- Closes a toy's small gearbox and carries its motor, shaft down.
- Datum: the output shaft's axis (x, y) and the box's rim (height), in mm.
- Box: x -12.5 to 24.5, y -9 to 30.5, corners 4, wall 1.6. Bosses for 2.3 screws at (18.8, -3.3) and (-6.8, 24.8).
- Steel pins, 2 across, at (11.5, 8.5) and (0, 8.5) end 2.7 above the rim and need support there. Their gears' tops lie 0.4 and 3.6 below it; the lower one must not climb. Both gears are 18.7 across, so the upper one's teeth pass 2.15 from the lower one's axis.
- Motor axis at (11.5, 20). Body 20.1 across, 15.1 over its flats (facing ±y), 25 long; front boss 6.1 × 1.6; rear end 19.1 across, with solder tabs 6.6 either side in x. Mass 17 g, stall torque 2.7 mN m.
- The motor's pinion is 6.3 across and runs just below the rim.
- Production: 100,000 a year.

Motor and gear pins need true centres, so one ABS moulding places them all. The plate is 1.6 mm thick, as deep as the motor's boss, which sits in a 6.2 mm hole. The pinion is wider than that hole, so it is pressed on from below once the motor is in.

Two cheeks on the motor's flats take its torque. Two hooks, 5 mm wide, snap over its rear end and overlap it by 0.7 mm a side. They spring 1.2 mm as the can passes: with 1.8 mm at the root and 25 mm of length, that is about 0.5 percent strain, harmless for ABS. A window in the plate under each barb lets a blade of the core form it, so the mould needs no slide.

Closed caps rise over the two pins and hold their ends. A collar reaches down to 0.3 mm above the lower gear. A 1 mm rib inside the box's wall centres the lid, and two screws hold it.

The model, in build123d:

```python
"""Gearbox lid. The output shaft's axis stands at x = 0, y = -8 and the box's rim at z = 43.3; the motor's side is up."""

import math
from build123d import *

WALL = 1.6
DRAFT = 1.5
CLEAR_D = 2.6
TURN_Y = -8
SEAT_D = 2.08
BOX_FLOOR = 32.8
BOX_TOP = 43.3
LID_TOP = 44.9
BOX = ((-12.5, -17), (24.5, -17), (24.5, 22.5), (-12.5, 22.5))
BOX_SCREWS = ((18.8, -11.3), (-6.8, 16.8))
MODULE = 0.5
PINION = 10
WHEEL_TEETH = 36
OUTPUT_TEETH = 24
SECOND_AT = (0, TURN_Y + MODULE * (PINION + OUTPUT_TEETH) / 2)
FIRST_AT = (MODULE * (PINION + WHEEL_TEETH) / 2, SECOND_AT[1])
MOTOR_AT = (FIRST_AT[0], FIRST_AT[1] + MODULE * (PINION + WHEEL_TEETH) / 2)
SECOND_Z = 37.2
FACE = 2.5
GEAR_PIN_L = 16
MOTOR_D = 20.1
MOTOR_FLATS = 15.1
MOTOR_L = 25
MOTOR_BOSS_D = 6.1


def grown(corners, grow):
    """The corners of an outline that lies so much further out."""
    ends = [(Vector(*a[:2]), Vector(*b[:2]), a[2] if len(a) > 2 else 0) for a, b in zip(corners, corners[1:] + corners[:1])]
    normal = lambda a, b, bow, way: (b - a).normalized().rotate(Axis.Z, -90 + way * 2 * math.degrees(math.atan(2 * bow / (b - a).length)))
    normals = [(normal(*ends[k - 1], 1), normal(*ends[k], -1)) for k in range(len(ends))]
    points = [end[0] + (m + n) * (grow / (1 + m.dot(n))) for end, (m, n) in zip(ends, normals)]
    radii = [bow and (b - a).length ** 2 / 8 / bow + bow / 2 + grow for a, b, bow in ends]
    return [(p.X, p.Y, r and r - math.copysign(math.sqrt(r ** 2 - (q - p).length ** 2 / 4), r)) for p, q, r in zip(points, points[1:] + points[:1], radii)]


def outline(corners, radius=1.0, grow=0.0):
    """A face of lines and arcs with rounded corners."""
    corners = grown(corners, grow)
    with BuildSketch() as face:
        with BuildLine():
            for a, b in zip(corners, corners[1:] + corners[:1]):
                SagittaArc(a[:2], b[:2], -a[2]) if a[2] else Line(a[:2], b[:2])
        make_face()
        if radius:
            fillet(face.vertices(), radius)
    return face.face()


def drawn(corners, start, end, radius=1.0, grow=0.0, draft=DRAFT, plane=Plane.XY):
    """An outline drawn along z from start to end; it narrows on the way by the draft."""
    if not draft:
        return Solid.extrude(plane.offset(start) * outline(corners, radius, grow), plane.z_dir * (end - start))
    less = abs(end - start) * math.tan(math.radians(draft))
    return Solid.make_loft([plane.offset(at) * outline(corners, radius, g).outer_wire() for at, g in ((start, grow), (end, grow - less))], True)


def box_corners(x0, x1, z0, z1):
    return (x0, z0), (x1, z0), (x1, z1), (x0, z1)


def rod(start, end, d, draft=0.0):
    """A round pin of diameter d at its start, which widens by the draft toward its end."""
    way = Vector(end) - Vector(start)
    plane = Plane(start, z_dir=way)
    return Solid.make_cone(d / 2, d / 2 + way.length * math.tan(math.radians(draft)), way.length, plane) if draft else Solid.make_cylinder(d / 2, way.length, plane)


def rod_z(x, y, z0, z1, d, draft=0.0):
    return rod((x, y, z0), (x, y, z1), d, draft)


GEAR_PIN_Z = BOX_FLOOR - 2.8
HOOK_W, HOOK_BARB, HOOK_Z = 5, 0.7, LID_TOP + MOTOR_L + 0.3  # the arms that snap over the motor


def hook_windows():
    """The room under each barb, cored through the lid."""
    x, y, r = *MOTOR_AT, MOTOR_D / 2
    return [drawn(box_corners(*sorted((x + way * 6, x + way * (r + 0.35))), y - HOOK_W / 2 - 0.4, y + HOOK_W / 2 + 0.4), BOX_TOP - 2, HOOK_Z, 0, 0, 0.6) for way in (1, -1)]


x, y, r = *MOTOR_AT, MOTOR_D / 2
barb = r - 0.5 - HOOK_BARB
with BuildPart() as lid:
    add(drawn(BOX, BOX_TOP, LID_TOP, 4, -0.15))
    add(drawn(BOX, BOX_TOP, BOX_TOP - 1, 2.5, -WALL - 0.12, 5) - drawn(BOX, BOX_TOP - 1, BOX_TOP, 1.4, -WALL - 1.1, 1))  # pilot
    add([rod_z(*FIRST_AT, GEAR_PIN_Z + GEAR_PIN_L + 1.4, LID_TOP, 5.8, 1), rod_z(*SECOND_AT, GEAR_PIN_Z + GEAR_PIN_L + 1.4, LID_TOP, 4.4, 1), rod_z(*SECOND_AT, SECOND_Z + FACE + 0.3, BOX_TOP, 3.8, 0.5)])
    for way in (1, -1):  # cheeks on the motor's flats, and the hooks
        add(drawn(box_corners(x - 5, x + 5, *sorted((y + way * (MOTOR_FLATS / 2 + 0.05), y + way * (MOTOR_FLATS / 2 + 1.5)))), LID_TOP, LID_TOP + 10, 0, 0, 0.6))
        profile = [(r, LID_TOP), (r + 2.1, LID_TOP), (r + 1.5, HOOK_Z + 2.6), (r + 0.2, HOOK_Z + 2.6), (barb, HOOK_Z + 0.6), (barb, HOOK_Z), (r, HOOK_Z)]
        arm = Solid.extrude(Face(Wire.make_polygon([(x + way * u, y - 5, z) for u, z in profile])), (0, 10, 0))
        add(arm & drawn(box_corners(x - 20, x + 20, y - HOOK_W / 2, y + HOOK_W / 2), LID_TOP, HOOK_Z + 3, 0, 0, 0.6))
    add([*hook_windows(), rod_z(x, y, BOX_TOP, LID_TOP, MOTOR_BOSS_D + 0.1), *(rod_z(*at, BOX_TOP, LID_TOP, CLEAR_D) for at in BOX_SCREWS)], mode=Mode.SUBTRACT)
    add([rod_z(*at, BOX_FLOOR, GEAR_PIN_Z + GEAR_PIN_L + 0.2, SEAT_D) for at in (FIRST_AT, SECOND_AT)], mode=Mode.SUBTRACT)

result = lid.part
```
